A servo motor's power receptacle needs a stand on the motor's top, with room for its wiring. Datum: the motor's flat top face, on the receptacle's vertical axis.

Below: a round pilot 27.6 across and 1.8 high, with an O-ring of 28 mm bore and 1.5 cord round it. Four posts, 6.2 across and 5.5 high, stand on a 27 mm square and hold the receptacle's M3 screws. Two bare metal strips, 16.7 to 18.6 mm out on opposite sides, must earth this part. Inside the pilot an earth screw's head reaches 7.1 mm high, and four 1.8 mm leads come up.

Above: a receptacle with a 35 mm square flange on a gasket 0.8 mm thick when clamped. Its shell is 25.4 across below the flange, and its solder cups reach 8.5 mm down. The flange may sit at most 32 mm up. Hosed down, about 100 °C; 20,000 a year.

Height comes from the wiring. At 21.5 mm the solder cups end 13.8 mm above the motor, which leaves 6.7 mm over the earth screw's head for the leads to bend and cross.

It has to conduct and seal, and its holes can be cored, so it is die-cast in aluminium A380. The sides taper from 37.6 to 35.4 mm, which gives the die its draft and covers the flange. The bore tapers from 28 mm over the pilot to 26 mm round the shell.

The four screw holes narrow to 3.3 mm halfway up, since core pins from both ends form them. At the foot they widen into sockets 6 mm deep that clear the posts.

A step 1.15 mm deep round the bore squeezes the 1.5 mm O-ring by 23 %. The foot is faced and left unpainted, and sits metal to metal on the two bare strips.

The part in CadQuery (millimetres):

```python
"""Pedestal. Its foot is faced and left bare, and stands on the housing's bare lands."""

import cadquery as cq

STOCK = 0.5  # left on the castings for machining
POST_D = 6.2
POST_H = 5.5
PEDESTAL_RING_BORE = 28
GLAND_DEPTH = 1.15
GLAND_WIDTH = 2
POWER_HOLES = 27
PEDESTAL_FOOT, PEDESTAL_TOP, PEDESTAL_H, PEDESTAL_R, PEDESTAL_BORE = 37.6, 35.4, 21.5, 3.5, (28, 26)
EDGE_R = 0.4  # on the pedestal's top edges


def square(pitch):
    return [(x * pitch / 2, y * pitch / 2) for x in (-1, 1) for y in (-1, 1)]


def rounded_square(side, radius, z):
    return cq.Sketch().rect(side, side).vertices().fillet(radius).moved(cq.Location((0, 0, z)))


def cones(points, bottom_radius, top_radius, height, z):
    cone = cq.Solid.makeCone(bottom_radius, top_radius, height, pnt=cq.Vector(0, 0, z))
    return cq.Workplane("XY").pushPoints(points).eachpoint(cone)


def pedestal_casting():
    middle, foot = PEDESTAL_H / 2, -STOCK
    casting = (
        cq.Workplane("XY")
        .placeSketch(
            rounded_square(PEDESTAL_FOOT, PEDESTAL_R + 0.8, foot),
            rounded_square(PEDESTAL_TOP, PEDESTAL_R, PEDESTAL_H),
        )
        .loft(ruled=True)
        .faces(">Z")
        .edges()
        .fillet(EDGE_R)
    )
    # O-ring's step, bore, sockets for the housing's posts and screw holes
    step = PEDESTAL_RING_BORE / 2 + GLAND_WIDTH
    holes = square(POWER_HOLES)
    return (
        casting.cut(cones([(0, 0)], step + 0.3, step + 0.2, GLAND_DEPTH + STOCK, foot))
        .cut(cones(holes, POST_D / 2 + 0.3, POST_D / 2 + 0.1, POST_H + 2 * STOCK, foot))
        .cut(cones([(0, 0)], PEDESTAL_BORE[0] / 2, PEDESTAL_BORE[1] / 2, PEDESTAL_H, 0))
        .cut(cones(holes, 2.2, 1.65, middle, 0))
        .cut(cones(holes, 1.65, 2.2, middle, middle))
    )


facing = cq.Workplane("XY").rect(2 * PEDESTAL_FOOT, 2 * PEDESTAL_FOOT).extrude(-2 * STOCK)
pedestal = pedestal_casting().cut(facing)

result = pedestal
```
